An oily or gloved hand pushes and pulls a clamp's lever through this grip with up to 150 N. It goes over the end of a flat steel bar, 14 mm wide and 6 mm thick with a fully rounded tip, and covers the last 63 mm. It has to stay on without a fastener that the user could lose, in coolant mist and dust, at 30,000 pieces a year.

A soft sleeve that stretches over the bar holds itself on. I injection mould it in TPE, with a core for the socket and the parting line along the edge.

The socket is 13.4 x 5.4 mm, 0.6 mm under the bar each way, and that stretch is the fastening. Its mouth flares by 0.8 mm a side so that the bar finds its way in.

Outside it is 69 mm long, 23 mm wide and 11 mm thick, with edges rounded to 4.5 mm for the palm. The walls are 2.8 mm over the bar's flats and 4.8 mm at its edges.

The socket is 67 mm deep, 4 mm more than the bar fills. A 2.5 mm hole crosses that space from face to face. It lets trapped air out as the grip is pushed on, and in the mould the pins that form it steady the tip of the long core.

CAD program (build123d, mm):

```python
"""Grip."""

from build123d import *

LEVER_W = 14
LEVER_T = 6
GRIP_L = 69
GRIP_W = 23
GRIP_T = 11
GRIP_END = 2
GRIP_EDGE_R, GRIP_MOUTH_R = 4.5, 1.5
VENT_D, VENT_FROM_TIP = 2.5, 3.5  # measured from the grip's tip, which puts it 2.5 ahead of the lever's; lets the air out as the grip is pushed on
GRIP_SQUEEZE, GRIP_LEAD = 0.6, 0.8  # the socket is drawn as moulded, smaller than the lever, with a flared mouth


def grip_body():
    """The mouth lies on x = 0, the tip toward -x."""
    with BuildPart() as body:
        with BuildSketch():
            SlotOverall(2 * GRIP_L, GRIP_W)
        extrude(amount=GRIP_T / 2, both=True)
        fillet(body.edges().filter_by(Plane.XY), GRIP_EDGE_R)
        split(bisect_by=Plane.YZ, keep=Keep.BOTTOM)
        fillet(body.faces().sort_by(Axis.X)[-1].edges(), GRIP_MOUTH_R)
    return body.part


def grip_socket():
    width, thickness = LEVER_W - GRIP_SQUEEZE, LEVER_T - GRIP_SQUEEZE
    with BuildPart() as socket:
        with BuildSketch():
            SlotOverall(2 * (GRIP_L - GRIP_END), width)
        extrude(amount=thickness / 2, both=True)
        with BuildSketch(Plane.YZ) as mouth:
            Rectangle(width + 2 * GRIP_LEAD, thickness + 2 * GRIP_LEAD)
        extrude(amount=GRIP_L)
        extrude(mouth.sketch, -2 * GRIP_LEAD, taper=30)
    return socket.part


with BuildPart() as grip:
    add(grip_body())
    add(grip_socket(), mode=Mode.SUBTRACT)
    with Locations((VENT_FROM_TIP - GRIP_L, 0)):
        Hole(VENT_D / 2)

result = grip.part
```
